The head, neck and hands of a small robot do not move, yet they are built with the same arms and frames as its servos, so they need light blocks with a servo's fixing points; this is one half of such a block, and 8,000 are needed a year. Seen from its seam, with the pivot's axis as datum, its outer face lies at 13 mm and carries a boss 6 mm across and 4.1 mm high for an arm, with a thread for a 2.6 x 4 mm screw, and frames lie on that face over M2 holes at x ±10, y 0 and -20 mm. Screws 2 x 20 mm pass through two or all four of these holes into the other half, which has a round seat of 3.6 mm at (10, 0) and a slot 4 x 3.6 mm at (-10, -20), both 1.1 mm deep; a hand holds 50 g, and the 1 kg robot may fall on it.

The loads are small and mass counts, so the half is a hollow shell with 1.3 mm walls, moulded in plain nylon, which is tough in a fall.

Four columns carry the screw holes, 2.2 mm wide at mid-depth, so the frames are clamped straight through to the other half. Between the columns the outer face is scooped out by 3 mm, which leaves material where frames and arm touch.

Two collars, 3.55 mm across and 1 mm high, stand round two of the holes on the seam. One locates the halves in the round seat. The other only stops them turning in the slot, so small errors in the spacing do no harm.

The pivot boss has a tapered 2.1 mm pilot. Round its foot lies a 0.2 mm step, 12 mm across, for the arm's hub. A shallow channel crosses the tail at the seam. Everything draws in the mould's direction, with no slides.

CAD program (OpenSCAD, mm):

```openscad
// Dummy lower.

$fn = 96;
eps = 0.01;

DRAFT = 0.5;  // degrees: on walls
SHUT_OFF = 3;  // degrees: on edges along which the mould's halves shut on each other
CLEAR_2 = 2.2;
PILOT_26 = 2.1;
FACE = 13;  // from the seam to the outer face
NOSE = 8.5;
HOLE_PITCH = 20;
NOSE_HOLES = [for (side = [-1, 1]) [side * HOLE_PITCH / 2, 0]];
TAIL_HOLES = [for (side = [-1, 1]) [side * HOLE_PITCH / 2, -HOLE_PITCH]];
CASE_HOLES = concat(NOSE_HOLES, TAIL_HOLES);
IDLER_D = 6;
IDLER_H = 4.1;
HUB_GAP = 0.3;
DUMMY_ROD = 5;
DUMMY_CORE = 10.4;
DUMMY_WALL = 1.3;
DUMMY_SCOOP = 3;
DUMMY_BOSS_D = 12;
DUMMY_BOSS_H = HUB_GAP - 0.1;
COLLAR_SEAT = 3.6;
COLLAR_PLAY = 0.05;
COLLAR_H = 1;


// Round walls from z0 to z1, narrowing by the mould's draft; a negative draft widens them.
module discs(points, d, z0, z1, draft = DRAFT) {
    h = abs(z1 - z0);
    for (p = points)
        translate([p[0], p[1], z0])
            rotate([z1 > z0 ? 0 : 180, 0, 0])
                cylinder(h = h, d1 = d, d2 = d - 2 * h * tan(draft));
}

// A rectangular block centred on the z axis, narrowing upwards by the mould's draft.
module block(size, h) {
    narrowing = 2 * h * tan(DRAFT);
    linear_extrude(height = h, scale = [1 - narrowing / size[0], 1 - narrowing / size[1]])
        square(size, center = true);
}

// A straight hole that opens at z1.
module bore(points, d, z0, z1) {
    discs(points, d, z0, z1 + eps, 0);
}

// A deep hole on a tapered core pin that enters at z0; d holds at half depth.
module cored(points, d, z0, z1) {
    way = sign(z1 - z0);
    discs(points, d + (abs(z1 - z0) + 2 * eps) * tan(DRAFT), z0 - way * eps, z1);
}

// Short round keys without draft, pointing down, with a lead-in all round their free end at z1.
module lugs(points, d, z0, z1, size = 0.3) {
    discs(points, d, z0 + eps, z1 + size, 0);
    discs(points, d, z1 + size, z1, 45);
}

// The free pivot that stands on a face at z; the screw only keeps the arm on, and the boss bears the load.
module idler_boss(z) {
    translate([0, 0, z])
        cylinder(h = IDLER_H - 0.3, d = IDLER_D);
    translate([0, 0, z + IDLER_H - 0.3])
        cylinder(h = 0.3, r1 = IDLER_D / 2, r2 = IDLER_D / 2 - 0.3);
}

module dummy_outline(z0, z1, inset = 0) {
    translate([0, (inset - HOLE_PITCH) / 2, z0])
        block([2 * (DUMMY_CORE - inset), HOLE_PITCH + 0.8 - inset], z1 - z0);
    discs([[0, 0]], 2 * (NOSE - 0.3 - inset), z0, z1);
}

// The three hollows that lighten each face.
module dummy_scoops(z0, z1, grow = 0, draft = DRAFT) {
    discs([for (side = [-1, 1]) [side * 13.7, -HOLE_PITCH / 2]], 2 * (7.7 + grow), z0, z1, draft);
    discs([[0, -22.3]], 2 * (7.3 + grow), z0, z1, draft);
}

module dummy_hollow() {
    rod_d = DUMMY_ROD + 2 * DUMMY_WALL * 0.3;
    difference() {
        dummy_outline(-eps, FACE - DUMMY_WALL, DUMMY_WALL);
        discs(CASE_HOLES, rod_d, -2 * eps, FACE, -DRAFT);
        dummy_scoops(FACE, FACE - DUMMY_SCOOP - DUMMY_WALL, DUMMY_WALL);
    }
}

// The shallow channel across the seam in the tail, in which a lead can lie; toward side along x it ends just short of the screw column, and its other end is round.
module dummy_arch(side) {
    foot = 14.6 / 2;
    top = foot - 5 * tan(SHUT_OFF);
    translate([0, -(HOLE_PITCH - 0.2), 0])
        rotate([90, 0, 0])
            linear_extrude(height = 1.2)
                intersection() {
                    union() {
                        translate([side * 2.5, 0])
                            circle(r = 4.5);
                        translate([side * 5, 0])
                            square([5, 9], center = true);
                    }
                    polygon([[-foot, -eps], [foot, -eps], [foot, 0], [top, 5], [-top, 5], [-foot, 0]]);
                }
}

// Half of a dummy, from its seam at z = 0 to its face.
module dummy_shell(side) {
    floor_z = FACE - DUMMY_SCOOP;
    difference() {
        union() {
            dummy_outline(0, FACE);
            discs(CASE_HOLES, DUMMY_ROD, 0, FACE);
        }
        dummy_scoops(FACE + eps, floor_z, draft = 0);
        dummy_hollow();
        bore([[0, -HOLE_PITCH / 2]], 3.4, 0, FACE);
        bore([for (s = [-1, 1]) [s * 8, -HOLE_PITCH / 2]], 1.2, floor_z - 0.4, floor_z);
        dummy_arch(side);
    }
    discs([[0, 0]], DUMMY_BOSS_D, FACE - eps, FACE + DUMMY_BOSS_H, 0);
}


difference() {
    union() {
        dummy_shell(1);
        idler_boss(FACE);
        lugs([NOSE_HOLES[1], TAIL_HOLES[0]], COLLAR_SEAT - COLLAR_PLAY, 0, -COLLAR_H);
    }
    // the hole for the idler's 2.6 x 4 screw
    cored([[0, 0]], PILOT_26, FACE + IDLER_H, FACE + IDLER_H - 4.6);
    cored(CASE_HOLES, CLEAR_2, -COLLAR_H, FACE + eps);
}
```
